At the top of a satellite's telescopic boom sits a drum-shaped tip mass, and this part hangs the drum's band from the boom and passes on the 1,200 N that holds it down during launch. With the band's underside as datum, its floor is 3 mm thick with an 88 mm hole and four M4 clearance holes on a 100 mm circle, while the boom ends in an M24 x 1 stud whose 45 mm shoulder lies 84 mm up. The boom's fixed tube, 76 mm across, stands inside and must slide out freely; a cap closes the drum 91 mm up, and two sets fly each year.

The load enters at a stud near the top and leaves at a floor some 80 mm lower, outside a tube that must pass. A hat shape does this in one piece, turned from 6061-T6 bar.

The bore is 82 mm, which gives the fixed tube 3 mm of air all round. The wall is 2.9 mm, so 1,200 N over 773 mm² makes only 1.6 MPa. The closed end works harder: as a 6 mm plate loaded round the stud it sees at most about 70 MPa, even if its rim were free to tilt, which is well within the alloy. It carries the M24 x 1 thread and stops 1 mm short of the cap.

At the bottom, an 87.8 mm spigot centres the band's floor. Above it a 112 mm flange presses on the floor. The flange is 8 mm thick, so the four M4 screws from below find enough thread.

The part in build123d (millimetres):

```python
"""Tip sleeve."""

from math import cos, radians, sin
from build123d import *

BAND_H = 85
BAND_FLOOR = 3
BAND_HOLE = 88
CAP_RECESS_H = 6
STUD = 24
HAT_BORE, HAT_FLANGE, HAT_FLANGE_T, HAT_PCD, HAT_T, HAT_GAP = 82, 112, 8, 100, 6, 1
SOLE_PCD = 88
GUIDE_PCD = 113
HAT_H = BAND_H + CAP_RECESS_H - HAT_GAP


def polar(radius, bearing):
    return radius * cos(radians(bearing)), radius * sin(radians(bearing))


def circle_of(diameter, count, start=0):
    return [polar(diameter / 2, start + 360 * i / count) for i in range(count)]


GUIDE_HOLES, SOLE_HOLES, HAT_HOLES = (circle_of(pcd, 4, 45) for pcd in (GUIDE_PCD, SOLE_PCD, HAT_PCD))


def turned(*points, edge=0.0):
    """A half section through (radius, z) for revolving, its outer square corners broken by edge."""
    area = sum(a[0] * b[1] - b[0] * a[1] for a, b in zip(points, points[1:] + points[:1]))
    outline = []
    for before, here, after in zip(points[-1:] + points[:-1], points, points[1:] + points[:1]):
        into, away = (Vector(here) - Vector(before)).normalized(), (Vector(after) - Vector(here)).normalized()
        square = edge and here[0] > 0 and abs(into.dot(away)) < 1e-6 and into.cross(away).Z * area > 0
        outline += [Vector(here) - into * edge, Vector(here) + away * edge] if square else [Vector(here)]
    with BuildSketch(Plane.XZ) as section:
        with BuildLine():
            Polyline(*outline, close=True)
        make_face()
    return section.sketch


def holes_at(d, points):
    with Locations(*points):
        Hole(d / 2)


wall, flange, top = BAND_HOLE / 2 - 0.1, HAT_FLANGE / 2, BAND_FLOOR + HAT_FLANGE_T
with BuildPart() as hat:
    revolve(turned((HAT_BORE / 2, 0), (wall, 0), (wall, BAND_FLOOR), (flange, BAND_FLOOR), (flange, top), (wall, top), (wall, HAT_H), (0, HAT_H),
                   (0, HAT_H - HAT_T), (HAT_BORE / 2, HAT_H - HAT_T), edge=0.5))
    holes_at(STUD, [(0, 0)])
    holes_at(4, HAT_HOLES)

result = hat.part
```
